Wafers are stored in a pod under clean nitrogen. Its door needs a seal all round that weak air cylinders and the door's latches can shut.

Heights are from the rim of the door's gasket groove, toward the wafers.
- Groove: 2 mm wide and 3.7 mm deep; inner outline 352 x 294 mm with 11.5 mm corners.
- The rim ends 1.5 mm outside the groove; beyond it the door lies 2.5 mm lower.
- Seat: a flat step in the pod, 2.4 mm above the rim when latched. It is at least 7 mm wide and ends at a wall 6.5 mm outside the groove's inner outline.
- Closing force: 75 N, of which wafer springs take 35 N and friction a share. The latches draw the door the last 1.8 mm.
- Room: up to 5.7 mm above the rim, or the opened door catches as it is lowered.
- Replaceable by hand, with nothing that gives off vapour near the wafers. Washed in deionised water; 15 to 30 °C.
- 1,000 a year.

The small closing force decides the section. A solid strip 1.8 mm wide, squeezed by a quarter, would need about 5 MPa x 0.25 x 1.8 mm x 1,300 mm = 2,900 N. A lip that bends needs about 50 N, an estimate still to be tested, and the latches add what the cylinders lack.

The lip is 0.8 mm thick and reaches outward from a neck in the groove. Its bead stands 3.2 mm above the rim, so the seat pushes it down 0.8 mm. The bead lies just outside the rim, where the door drops away and leaves the lip room to bend. About 1 mm remains to the pod's wall.

The foot holds without glue, which keeps vapour away and lets the gasket be changed by hand. Its barb is 2.6 mm wide in the 2 mm groove and tapers to enter. A 1.4 mm waist above gives the barb room to fold, and a 2.3 mm collar closes the groove's mouth. The foot ends 0.3 mm above the bottom, so it seats fully.

Fluoroelastomer gives off little vapour and stands washing. It is compression moulded as one closed ring, without a joint that could leak.

CAD program (CadQuery, mm):

```python
"""Gasket."""

import math
import cadquery as cq

GASKET = (352, 294, 11.5)
GROOVE_W = 2
GASKET_NECK = 1.1
GASKET_T = 3.2


def grown(outline, by):
    return outline[0] + 2 * by, outline[1] + 2 * by, outline[2] + by


def pad(z, outline, depth, draft=0):
    """Extrudes a rounded outline from height z; draft narrows it."""
    width, height, radius = outline
    profile = cq.Sketch().rect(width, height).vertices().fillet(radius)
    return (
        cq.Workplane("XY", origin=(0, 0, z))
        .workplane(invert=depth < 0)
        .placeSketch(profile)
        .extrude(abs(depth), taper=draft)
    )


def rib(z, bore, width, height, draft=0):
    """A closed rib round an outline; bore and width are those at its root."""
    opening = grown(bore, abs(height) * math.tan(math.radians(draft)))
    return pad(z, grown(bore, width), height, draft).cut(pad(z + height, opening, -height, draft))


grip, foot, waist, barb, web, reach, bead = 0.15, 0.9, 1, 1.5, 0.8, 5.6, 1.8
bore = grown(GASKET, -grip)
gasket = (
    rib(-foot, bore, GROOVE_W + 2 * grip, foot + GASKET_NECK)
    .union(rib(-foot, grown(GASKET, 0.3), GROOVE_W - 0.6, -waist))
    .union(rib(-foot - waist, grown(GASKET, -2 * grip), GROOVE_W + 4 * grip, -barb, draft=22))  # a barb, deep in the groove
    .union(rib(GASKET_NECK, bore, reach, web))  # a lip, which shuts with about 50 N
    .union(rib(GASKET_NECK + web, grown(bore, reach - bead), bead, GASKET_T - GASKET_NECK - web, draft=10))
)

result = gasket
```
